At each corner of a test rover, one part closes the inboard end of the wheel drive and joins it to the suspension. Datum: the joint with the motor, on the axle; x rearward, y up on the left side and down on the right.

- Motor: 146 mm round flange; 110 mm spigot, 3 mm long; eight M8 through-screws on a 130 mm circle from 22.5°; a 6 mm pin at radius 66, at 45° or 135° by side.
- Brake and sensor magnet reach 7.5 mm past the joint. A 1.6 mm sensor board on 0.5 mm washers faces the magnet at 2.4 mm; M3 screws at x = ±15.
- Ball-joint clevises inboard at y = ±60: feet 68 x 53, on four of the M8 screws, each with an 8 mm pin; 4.8 kN each, in opposite directions.
- Track-rod clevis inboard at x = 120: foot 68 x 42, M8 at x = 95.1 and 144.9; 3.8 kN along the axle.
- M16 x 1.5 socket at x = 38; key access to brake screws at radius 34, 30° and 210°.
- Eight a year, for left and right.

Motor and clevises meet it on two parallel faces, so the part is a 20 mm plate, milled in two set-ups. Its outline follows the three clevis feet and the motor's flange.

A 110 mm pocket centres the motor. Its 12 mm depth is the sum of the 7.5 mm that reaches in, the 2.4 mm sensor gap, the board and its washers. That leaves an 8 mm floor for the sockets and threads.

The ball clevises share the long motor screws, so their 4.8 kN passes straight into the drive. The other four screws have their heads sunk 12 mm.

The track rod bends the ear. At x = 82 it carries 3,800 x 38 mm = 144 N m on a section 72 x 20 mm, or 30 MPa, which is little for 7075 and keeps the wheel's aim steady.

Two pin holes let one part serve both sides. The brake screws are reached through M8 holes that take plugs.

The model, in FreeCAD:

```python
"""Upright. The joint with the motor lies at Z = -8, and Z points outboard, toward the motor."""

import math

import FreeCAD as App
import Part
from FreeCAD import Vector

SIDES = (1, -1)
UP = Vector(0, 0, 1)


def sin(degrees):
    return math.sin(math.radians(degrees))


def cos(degrees):
    return math.cos(math.radians(degrees))


def polar(radius, degrees):
    return radius * cos(degrees), radius * sin(degrees)


def circle_of(radius, count, first=0):
    return [polar(radius, first + 360 * k / count) for k in range(count)]


CLEAR = {3: 3.4, 4: 4.5, 5: 5.5, 6: 6.6, 8: 9, 10: 11, 12: 13}  # clearance holes by thread
LEAD_IN = 0.5
GRIP = 0.01
DRIVE_D, DRIVE_PILOT, TIE_R = 146, 110, 65
TIE_ANGLE = 22.5
TIE_HOLES = circle_of(TIE_R, 8, TIE_ANGLE)
UPRIGHT_Z, UPRIGHT_T, UPRIGHT_POCKET, TIE_SINK, TIE_SINK_D = -28, 20, 12, 12, 15
MOTOR_TURN = 45  # the motor is turned so far about the axle, one way on the right and the other on the left, and its pin with it
SIGNAL_X, SIGNAL_THREAD = 38, 16  # M12 panel socket, M16 x 1.5
STACK_DOWEL = (6, 20)
DOWEL_R = 66
CLEVIS_DOWEL, CLEVIS_DOWEL_SET = (8, 16), 7  # ISO 2338
RELEASE_SCREWS = circle_of(34, 2, 30)  # they hold the brake off for towing; a key reaches them through two plugged holes in the upright
ENCODER_HOLES = [(-15, 0), (15, 0)]
CLEVIS_SCREW, BALL_RISE = TIE_R * sin(TIE_ANGLE), TIE_R * cos(TIE_ANGLE)  # the ball clevises hang on four of the tie screws
CLEVIS_LENGTH = 68
STEER_ARM = 120


def rod(d, start, end, at=(0, 0)):
    return Part.makeCylinder(d / 2, abs(end - start), Vector(*at, min(start, end)))


def rods(d, start, end, places):
    return [rod(d, start, end, place) for place in places]


def drilled(d, start, way, depth):
    """A blind hole with the drill's point."""
    bore = Part.makeCylinder(d / 2, depth, start, way)
    point = Part.makeCone(d / 2, 0, 0.3 * d, start + way * depth, way)
    return bore.fuse(point)


def dowel_hole(dowel, start, way, depth, tight=False):
    """Reamed, a little deeper than the dowel goes in."""
    return drilled(dowel[0] - 2 * GRIP * tight, start, way, depth + LEAD_IN)


C = LEAD_IN
HOUSING_Z = UPRIGHT_Z + UPRIGHT_T
POCKET_Z = HOUSING_Z - UPRIGHT_POCKET
DOWEL_SET = STACK_DOWEL[1] / 2
LINK_SCREWS = [(STEER_ARM + s * CLEVIS_SCREW, 0) for s in SIDES]
SUNK_TIES = [p for p in TIE_HOLES if abs(p[0]) > abs(p[1])]
UPRIGHT_DOWELS, CLEVIS_DOWELS = [polar(DOWEL_R, 90 + s * MOTOR_TURN) for s in SIDES], [(0, s * BALL_RISE) for s in SIDES]


def upright_outline():
    side, top, ear = DRIVE_D / 2 + 3, BALL_RISE + 27, STEER_ARM + CLEVIS_LENGTH / 2 + 2
    half = [(ear, 22), (side + 6, 36), (CLEVIS_LENGTH / 2 + 6, top), (-CLEVIS_LENGTH / 2 - 6, top), (-side, 36)]
    corners = [Vector(x, y, UPRIGHT_Z) for x, y in half + [(x, -y) for x, y in reversed(half)]]
    return Part.Face(Part.makePolygon(corners + corners[:1]))


upright = upright_outline().extrude(UP * UPRIGHT_T)
upright = upright.makeFillet(12, [e for e in upright.Edges if e.BoundBox.ZLength > UPRIGHT_T / 2])

pilot = rod(DRIVE_PILOT, POCKET_Z, HOUSING_Z - C)
lead_in = Part.makeCone(DRIVE_PILOT / 2, DRIVE_PILOT / 2 + C, C, Vector(0, 0, HOUSING_Z - C))
upright = upright.cut(pilot.fuse(lead_in))

for d, places in ((CLEAR[8], TIE_HOLES), (8, LINK_SCREWS + RELEASE_SCREWS), (3, ENCODER_HOLES), (SIGNAL_THREAD, [(SIGNAL_X, 0)])):
    upright = upright.cut(rods(d, UPRIGHT_Z, HOUSING_Z, places))
upright = upright.cut(rods(TIE_SINK_D, UPRIGHT_Z, UPRIGHT_Z + TIE_SINK, SUNK_TIES))
upright = upright.cut([dowel_hole(STACK_DOWEL, Vector(*p, HOUSING_Z), UP * -1, DOWEL_SET) for p in UPRIGHT_DOWELS])
upright = upright.cut([dowel_hole(CLEVIS_DOWEL, Vector(*p, UPRIGHT_Z), UP, CLEVIS_DOWEL_SET, tight=True) for p in CLEVIS_DOWELS])

result = upright
Part.show(result)
```
